Job: carry a robot leg's load round a hobby servo, held at both ends of the servo's output axis. Datum is that axis (z), with z = 0 lying 0.5 mm from the middle between the ends, toward the boss.

At z = 27 is the face of the servo's horn, with M2 threads at x = ±10 and a centre-screw head, 5.5 mm across, standing 1.5 mm proud; that screw goes in through your piece, once it is on the servo. At the other end a boss finishes at z = -26. There a flanged bearing (3 × 6 × 2.5 mm, flange 7.2 × 0.6 mm) runs on a 3 mm shoulder screw; you house the bearing. Servos vary a little in height.

Between the ends, parts sweep up to 22.5 mm from the axis. Two of your pieces join back to back at right angles, with their axes 54 mm apart, and must stay square. Near z = 0 the sweep is only 21.5 mm round one axis and 18 mm round the other.

The foot pushes with 14 N parallel to the axis, 70 mm out from it. Servo stall torque is 1.08 N·m. Indoor use, 1,200 a year.

Both arms need holes on one true axis, so I cut a U from 6061-T6 plate: laser for the outline, mill for width, inside and lap, then both arms drilled, and the bearing seat reamed, in one jig.

The gap is 54 mm for 53 mm of servo, so a tall one isn't squeezed. The back's inner face lies 23.5 mm from the axis, 1 mm outside the sweep. Arms are 3.5 mm and the back 5 mm thick, all 8 mm wide.

A 5.6 mm hole fits over the centre-screw head and centres the horn end. The bearing seat is 5.987 mm, a light press fit from outside up to the flange.

The backs cross in laps 1.5 mm deep and 8.05 mm wide, whose flanks keep the pair square; one M3 screw draws them together, its nut on the side with the 18 mm sweep. At its hole, 4.8 × 3.5 mm of section carries up to half of 14 N × 70 mm, about 50 MPa, as the floating bearing end takes no thrust.

CAD program (build123d, mm):

```python
"""Yoke."""

from build123d import *

HORN_HOLES = (-10, 10)
CAP_D = 5.5
PILOT_D = CAP_D + 0.1  # the centre screw's head stands half in the horn and half in the yoke, and centres them
BEARING_D = 6
BEARING_SEAT = BEARING_D - 0.013  # middle of ISO 286 P6: pressed in from outside up to its flange, the ring is held by this fit alone
M2_CLEAR = 2.2
M3_CLOSE = 3.2
LEAD_IN = 0.3
YOKE_W, YOKE_GAP, YOKE_ARM, YOKE_BACK = 8, 54, 3.5, 5
YOKE_REACH, YOKE_TAIL, YOKE_R_OUT, YOKE_R_IN = 28.5, 14, 9, 4.5
YOKE_H = YOKE_GAP + 2 * YOKE_ARM
LAP_W, LAP_DEPTH, LAP_R, LAP_BREAK = YOKE_W + 0.05, 1.5, 0.38, 0.4
UP = (Align.CENTER, Align.CENTER, Align.MIN)


def yoke_outline(stock=0):
    """The U, with that much stock on its inside."""
    with BuildSketch() as side:
        with Locations((-YOKE_TAIL, 0)):
            Rectangle(YOKE_TAIL + YOKE_REACH, YOKE_H, align=(Align.MIN, Align.CENTER))
        with Locations((-YOKE_TAIL, stock - YOKE_GAP / 2)):
            Rectangle(YOKE_TAIL + YOKE_REACH - YOKE_BACK - stock, YOKE_GAP - 2 * stock, align=Align.MIN, mode=Mode.SUBTRACT)
        fillet(side.vertices().group_by(Axis.X)[1], YOKE_R_IN - stock)
        fillet(side.vertices().group_by(Axis.X)[-1], YOKE_R_OUT)
        chamfer(side.vertices().group_by(Axis.X)[0], 2 * LEAD_IN)
    return side.sketch


with BuildPart() as yoke:
    with BuildSketch(Plane.XZ):
        add(yoke_outline())
        with Locations((YOKE_REACH, 0)):
            RectangleRounded(2 * LAP_DEPTH, LAP_W, LAP_R, mode=Mode.SUBTRACT)
    extrude(amount=YOKE_W / 2, both=True)
    chamfer([e for e in yoke.edges().filter_by(Axis.Y).group_by(Axis.X)[-1] if abs(e.center().Z) < LAP_W], LEAD_IN)
    # The edges of the lap's floor are chamfered to clear the root radii of its mate; the chamfers run out into the flanks
    deep = LAP_DEPTH + LAP_BREAK
    for y in (-YOKE_W / 2, YOKE_W / 2):
        with BuildSketch():
            Polygon((YOKE_REACH - deep, y), (YOKE_REACH, y - deep), (YOKE_REACH, y + deep), align=None)
        extrude(amount=YOKE_W / 2, both=True, mode=Mode.SUBTRACT)
        with Locations(*[Pos(YOKE_REACH - deep, y, z) * Rot(0, 90, 0) for z in (-YOKE_W / 2, YOKE_W / 2)]):
            Cone(0, deep, deep, align=UP, mode=Mode.SUBTRACT)
    with Locations(Plane.YZ.offset(YOKE_REACH)):
        Hole(M3_CLOSE / 2, YOKE_BACK)
    with Locations(*[(x, 0, YOKE_H / 2) for x in HORN_HOLES]):
        Hole(M2_CLEAR / 2, YOKE_ARM)
    with Locations((0, 0, YOKE_H / 2)):
        CounterSinkHole(PILOT_D / 2, PILOT_D / 2 + LEAD_IN, YOKE_ARM, 90)
    with Locations(-Plane.XY.offset(-YOKE_H / 2)):
        CounterSinkHole(BEARING_SEAT / 2, BEARING_D / 2 + LEAD_IN, YOKE_ARM, 90)  # press seat of the MF63 bearing

result = yoke.part
```
